This block sits between an NG6 subplate and a directional valve and carries two identical cartridges, one per cylinder line.

- Faces, from the port centre: A, B at x ±8.75; P, T at y ±10.4, straight through. M5 studs at (21.5, ±15.5) and (-19, ±16.25). Pins at (-11.5, 16.25): 3 mm above, 3.25 mm knurl below. A seal plate below has a central nib, 2.9 × 0.75 mm, and in its front edge a half-round notch, 4 mm wide, at (-15.3, -22.2).
- Cartridge, z outward from its shoulder: 60° cone, 20.4 to 22.5 mm; M20×1.5, z -15.5 to -8; nose 17.4 mm, ending at -34.9; seals on the nose, z -33.4 to -29.8, and on a 20.4 mm land, z -5.2 to -1.6; outer seal to 16.4; hexagon from 21.8; end at 59.
- Port 1 is the nose (load side), port 2 z -28 to -20.5 (valve side), port 3 z 3.3 to 10.5 (other line's valve side).
- 210 bar, 60 L/min; cartridges tightened to 47 Nm.
- Within 260 mm over cartridges, 50 wide, 48 high; 0.8 kg.
- 2,000 yearly.

At 0.8 kg iron is out, so I mill 6061-T6 bar. The cartridges lie end to end in 41.3 mm square arms, which puts the block at 149.2 mm and the assembly at 231 mm.

Each cavity is cut from its arm end in one set-up: 22.6 mm mouth, 60° shoulder, thread, 17.5 mm nose bore. Tightening pulls the cartridge in with some 10 kN; 210 bar over the whole mouth pushes out with 401 mm² × 21 = 8.4 kN, so the shoulder stays closed.

Galleries of 6.35 mm join the upper ports to port 2, and undercuts open the cavity towards them. The gallery runs 0.9 mm past the port's centre, so that the two meet with full flow. Pilot oil crosses in 2 mm slanted drillings. The arm ends have stepped holes for expander plugs.

Bolt holes are 7.7 mm on a symmetric pattern; the studs clear by 0.04 mm, so position matters. An engraved arrow shows the fitter how the seal plate goes.

The model, in build123d:

```python
"""Body."""

from math import radians, tan
from build123d import *

PORT_D, PORT_AB, PORT_PT = 6.75, 8.75, 10.4
WORK_PORTS, THROUGH_PORTS = [(PORT_AB, 0), (-PORT_AB, 0)], [(0, PORT_PT), (0, -PORT_PT)]
BOLT_D, BOLT_PITCH = 7.7, (40.5, 31.75)  # oversize and symmetric: the M5 studs pass either way round
PIN_AT, PIN_HOLE_D, PIN_HOLE_DEEP = (-11.5, 16.25), 4, 4.5
NIB_HOLE_D, NIB_HOLE_DEEP = 3.3, 1.2
PIN_SEAT_D = 3.1
LENGTH, WIDTH, HEIGHT, CENTRE_L = 149.2, 44.45, 43.2, 57.15
ARM, ARM_R, ARM_CHAMFER = 41.3, 8, 0.5
END_X, AXIS_Z = LENGTH / 2, HEIGHT / 2
POINT, JIG_POINT = 140, 118  # point angles of carbide and jig drills
ARROW_X, ARROW_TAIL_X, ARROW_Z, ARROW_TIP_Z, BARB = -15.3, 7.5, 9.5, 3, (1.6, 4)  # shows the fitter which face goes on the seal plate
ARROW_W, ARROW_DEEP = 1, 0.4
MOUTH_D, MOUTH_Z, SHOULDER_ANGLE = 22.6, 18, 60
LAND_D, LAND_Z = 20.5, -6.8
THREAD_D, THREAD_PITCH, TAPPED_Z = 20, 1.5, -18  # M20x1.5
CORE_D, CORE_Z = THREAD_D - THREAD_PITCH, -27
NOSE_D = 17.5
FLOOR_Z = -36.5
UNDERCUTS = {"port 2": (18, (-4.6, 3.4), (-26.5, -19.5)), "port 3": (20, (-6.1, -5.4), (2.5, 5.5))}  # open the gallery and the pilot run
SHOULDER_X = END_X - MOUTH_Z
VALVE_PORT_DEEP, LOAD_PORT_DEEP = 6.4, 23.5
VALVE_PORT_POINT, GALLERY_OVERRUN = 118, 0.9  # port and gallery run past each other, to meet with their full flow
LOAD_D, GALLERY_D, RUN_D, CROSS_D, PILOT_OVERRUN = 7, 6.35, 2.5, 2, 0.8
GALLERY = (END_X, 13.5, AXIS_Z + 13.8), (PORT_AB, 2, AXIS_Z + 14.7)  # upper port to port 2
PILOT_KNEE = (5.5, -4.1, AXIS_Z + 10.7)
PILOT_CROSS, SPOT_D, SPOT_DEEP = ((-10.3, 0, HEIGHT), PILOT_KNEE), 3.5, 3.5  # from the rim of the opposite upper port
PILOT_RUN = (END_X, -14.5, AXIS_Z + 14.9), PILOT_KNEE  # past port 3
PLUGS = {"Plug": (7, 7.5, GALLERY), "Pilot plug": (4, 4, PILOT_RUN)}  # expanders on a step in a reamed hole: diameter, length
PLUG_SINK = 0.8


def cone(d, angle=POINT):
    """Height of a cone of that diameter and included angle."""
    return d / 2 / tan(radians(angle / 2))


def shoulder(d):
    """The point of the locating shoulder at that diameter."""
    return d, cone(d - (MOUTH_D + LAND_D) / 2, SHOULDER_ANGLE)


CAVITY = [(MOUTH_D + 1, MOUTH_Z), (MOUTH_D, MOUTH_Z - cone(1, 60)), shoulder(MOUTH_D), shoulder(LAND_D),
          (LAND_D, LAND_Z), (THREAD_D, LAND_Z), (THREAD_D, TAPPED_Z), (CORE_D, TAPPED_Z), (CORE_D, CORE_Z),
          (NOSE_D, CORE_Z - cone(CORE_D - NOSE_D, 60)), (NOSE_D, FLOOR_Z)]


def section(outline):
    """Half section between a turned outline and the axis."""
    with BuildSketch(Plane.XZ) as half:
        Polygon((0, outline[0][1]), *[(d / 2, z) for d, z in outline], (0, outline[-1][1]), align=None)
    return half.sketch


def drill(d, deep, lead=0, point=POINT):
    """What a drill takes along -z, from lead above the origin."""
    with BuildPart() as hole:
        revolve(section([(0.01, -deep - cone(d, point)), (d, -deep), (d, lead)]), Axis.Z)
    return hole.part


def entry(start, end):
    """The place where a drilling starts; it runs along -z."""
    return Plane(start, z_dir=Vector(start) - Vector(end)).location


SIDES = [Rot(0, 0, 0), Rot(0, 0, 180)]
CAVITIES = [side * Pos(SHOULDER_X, 0, AXIS_Z) * Rot(0, 90, 0) for side in SIDES]
PASSAGES = [(side * entry(*line), d, Line(*line).length + overrun) for side in SIDES  # place, diameter, depth
            for line, d, overrun in ((GALLERY, GALLERY_D, GALLERY_OVERRUN), (PILOT_RUN, RUN_D, PILOT_OVERRUN), (PILOT_CROSS, CROSS_D, PILOT_OVERRUN))]
SPOTTED = [side * entry(*PILOT_CROSS) for side in SIDES]
PLUGGED = [(f"{name}-{n}", side * entry(*line), d, length) for name, (d, length, line) in PLUGS.items() for n, side in enumerate(SIDES, 1)]
ARROW_TIP = (ARROW_X, ARROW_TIP_Z)
ARROW = [((ARROW_TAIL_X, ARROW_Z), (ARROW_X, ARROW_Z)), ((ARROW_X, ARROW_Z), ARROW_TIP),
         *[((ARROW_X + side * BARB[0], ARROW_TIP_Z + BARB[1]), ARROW_TIP) for side in (1, -1)]]


def make_cavity():
    with BuildPart() as cavity:
        revolve(section(CAVITY), Axis.Z)
        for d, at, (z0, z1) in UNDERCUTS.values():
            with BuildSketch(Plane.XY.offset(z0)):
                SlotCenterPoint(Vector(at) / 2, at, d)
            extrude(amount=z1 - z0)
        add(drill(LOAD_D, SHOULDER_X - PORT_AB, FLOOR_Z))
    return cavity.part


with BuildPart() as body:
    with BuildSketch(Plane.YZ):
        with Locations((0, AXIS_Z)):
            RectangleRounded(ARM, ARM, ARM_R)
    extrude(amount=END_X, both=True)
    chamfer(body.faces().filter_by(Axis.X).edges(), ARM_CHAMFER)
    with Locations((0, 0, AXIS_Z)):
        Box(CENTRE_L, WIDTH, HEIGHT)
    with GridLocations(*BOLT_PITCH, 2, 2):
        Hole(BOLT_D / 2)
    with Locations(*THROUGH_PORTS):
        Hole(PORT_D / 2)
    for face, port_deep, point, pin_d in ((Pos(0, 0, HEIGHT), VALVE_PORT_DEEP, VALVE_PORT_POINT, PIN_HOLE_D),
                                          (Rot(180, 0, 0), LOAD_PORT_DEEP, POINT, PIN_SEAT_D)):
        with Locations(*[Pos(at) * face for at in WORK_PORTS]):
            add(drill(PORT_D, port_deep, point=point), mode=Mode.SUBTRACT)
        with Locations(Pos(PIN_AT) * face):
            add(drill(pin_d, PIN_HOLE_DEEP), mode=Mode.SUBTRACT)
        with Locations(face):
            add(drill(NIB_HOLE_D, NIB_HOLE_DEEP), mode=Mode.SUBTRACT)
    with Locations(*CAVITIES):
        add(make_cavity(), mode=Mode.SUBTRACT)
    for place, d, deep in PASSAGES:
        add(place * drill(d, deep, d, JIG_POINT), mode=Mode.SUBTRACT)
    with Locations(*SPOTTED):
        add(drill(SPOT_D, SPOT_DEEP, SPOT_D, JIG_POINT), mode=Mode.SUBTRACT)
    for _, place, d, length in PLUGGED:
        add(place * drill(d, PLUG_SINK + length, d, JIG_POINT), mode=Mode.SUBTRACT)
    with BuildSketch(Plane.XZ.offset(WIDTH / 2)):
        for start, end in ARROW:
            SlotCenterPoint((Vector(start) + Vector(end)) / 2, end, ARROW_W)
    extrude(amount=-ARROW_DEEP, mode=Mode.SUBTRACT)

result = body.part
```
